The hub joins a thin wooden wheel to a smooth steel axle on a toy car, and keeps the wheel square to it.

Datum: the wheel's inner face on the axle's line; z runs inward to the car.
- Wheel: a disc 2.5 mm thick, outside the datum. Two tapping screws, 2.3 mm thick, come through it 5 mm either side of the axle and reach z = 5.5.
- Axle: 2 mm wire, ±0.015, without flats or shoulders. It runs right through, to the wheel's outer face.
- Room: 28 mm across and 10 mm deep.

The wheel puts up to 15.8 N across the axle, in the disc's mid-plane, and 2.6 mN m of torque. The hub must grip without glue after being pushed on by hand with a simple tool. It gets splashed with salt water. Each car has four: 200,000 a year.

At this number, with salt water and screws that cut their own thread, moulded PP is the natural choice.

**Grip.** The bore is plain, so its whole length bears the wheel's load. It is 1.94 mm ±0.032, which on this wire is 0.013 to 0.107 mm tight.

**Length.** The bore is 8 mm long. The load acts 5.25 mm from its middle: 15.8 x 5.25 = 83 N mm. Spread along the 7.4 mm between the lead-ins, with the direct load added, the peak is about 6 MPa, low for PP.

**Squareness.** A flange 24 mm across and 1.8 mm thick backs the disc.

**Screws.** Two bosses, 6 mm long with 1.8 mm pilots, hold the 5.5 mm of thread. A 2 mm rib joins them to the axle's boss.

All bosses are 4.6 mm across at the root, for walls of about 1.3 mm, with 1 degree of draft. Bore and pilots have 0.3 mm lead-ins. How hard the tightest hub pushes on is still to be tested.

CAD program (build123d, mm):

```python
"""Hub."""

from functools import cache
from math import radians, tan
from build123d import *

WHEEL_SCREW_PITCH = 10
HUB_BORE = 1.94  # plain, so that the whole bore bears the wheel's load
LEAD_IN, DRAFT, ROOT_R = 0.3, 1, 0.5
HUB_D, HUB_T = 24, 1.8
HUB_L, SCREW_BOSS_L, HUB_BOSS_D, HUB_RIB_W = 8, 6, 4.6, 2
PILOT_D = 1.8
UP = (Align.CENTER, Align.CENTER, Align.MIN)


def bore(diameter, length, blind=False):
    """The room of a bore along Z, with a lead-in at each mouth; a blind one has its floor at z = 0."""
    r = diameter / 2
    foot = [(r, 0)] if blind else [(r + LEAD_IN, 0), (r, LEAD_IN)]
    with BuildPart() as room:
        with BuildSketch(Plane.XZ):
            Polygon((0, 0), *foot, (r, length - LEAD_IN), (r + LEAD_IN, length), (0, length), align=None)
        revolve(axis=Axis.Z)
    return room.part


def boss(diameter, height):
    """A drafted boss on the XY plane."""
    with BuildPart() as cone:
        Cone(diameter / 2, diameter / 2 - height * tan(radians(DRAFT)), height, align=UP)
    return cone.part


@cache
def make_hub():
    with BuildPart() as hub:
        add(boss(HUB_D, HUB_T))
        add(boss(HUB_BOSS_D, HUB_L))  # bosses of the axle and the screws
        with GridLocations(WHEEL_SCREW_PITCH, 0, 2, 1):
            add(boss(HUB_BOSS_D, SCREW_BOSS_L))
        with BuildSketch():
            Rectangle(WHEEL_SCREW_PITCH, HUB_RIB_W)
        extrude(amount=SCREW_BOSS_L, taper=DRAFT)
        fillet(hub.faces().filter_by(Plane.XY).sort_by(Axis.Z)[1].inner_wires()[0].edges(), ROOT_R)
        add(bore(HUB_BORE, HUB_L), mode=Mode.SUBTRACT)
        with GridLocations(WHEEL_SCREW_PITCH, 0, 2, 1):
            add(bore(PILOT_D, SCREW_BOSS_L), mode=Mode.SUBTRACT)
    return hub.part


result = make_hub()
```
